Propane has to get from a hand valve to a hot burner ring, and the same part holds the valve out in the air. Measure x from the ring's inlet face, outward.

- Ring: iron, tapped Rp1/2 for 18 mm; a taper thread enters 11 mm.
- Valve: brass socket, G1/2, 10 mm deep with 8.7 mm of thread. On its floor lies a 2 mm fibre washer, 18.5 mm outside and 12 mm bore, that seals against this part's end when squeezed by 0.25 mm.
- The valve's stem, 22.5 mm beyond the socket's mouth, must stand at least 350 mm from the ring's centre, which is at x = -137.
- The valve and its handle reach 84 mm beyond the socket's mouth. They must end by x = 392.
- The stem must finish upright, whatever the start of the threads.
- Hose pull: 100 N down, 49 mm beyond the socket's mouth.
- Outdoors; 150 kPa test.
- 10,000 a year.

The stem's distance asks for at least 190.5 mm between ring and valve, and the far limit allows 308 mm. The exposed length is 246.5 mm, near the middle. With 11 mm in the ring and 8.25 mm in the valve, the pipe is 265.75 mm long.

Standard half-inch steel pipe, 21.3 mm outside and 16.1 mm bore, already fits both threads. It only needs sawing, facing and threading. Zinc plating protects it outdoors.

The two ends differ. The ring's end has a 1 in 16 taper, which seals over a range of turns, so the fitter can stop with the stem upright. The valve's end is parallel and faced square, to press on the washer. It is chamfered by 1.2 mm, which leaves a face from 16.1 to 18.6 mm.

The hose pull bends the pipe most at the ring: 100 N × 296 mm on a thread root of 18.8 mm gives 98 MPa, against 235 MPa for S235.

The model, in CadQuery:

```python
"""Feed pipe, along X. Here x = 0 is the pipe's end in the ring, 11 mm inside the inlet face, so the brief's x is 11 mm less."""

import cadquery as cq

pipe_d, pipe_bore, pipe_shown = 21.3, 16.1, 246.5
g12_d = 20.955
pipe_chamfer = 1.2
taper = 1 / 16
gauge_l = 8.2
pipe_in_ring = 11
pipe_runout = 3
washer_t = 2
washer_squeeze = 0.25
pipe_socket_l = 10
pipe_in_valve = pipe_socket_l - washer_t + washer_squeeze
pipe_l = pipe_in_ring + pipe_shown + pipe_in_valve
taper_tip_d = g12_d - gauge_l * taper
taper_l = (pipe_d - taper_tip_d) / taper

r, thread, c = pipe_d / 2, g12_d / 2, pipe_chamfer
tip, far = (taper_tip_d + c * taper) / 2, pipe_l - pipe_in_valve - pipe_runout
pipe = (
    cq.Workplane("XY")
    .polyline([
        (0, pipe_bore / 2), (pipe_l, pipe_bore / 2), (pipe_l, thread - c), (pipe_l - c, thread), (far, thread), (far, r),
        (taper_l, r), (c, tip), (0, tip - c),
    ])
    .close()
    .revolve(360, (0, 0, 0), (1, 0, 0))
)

result = pipe
```
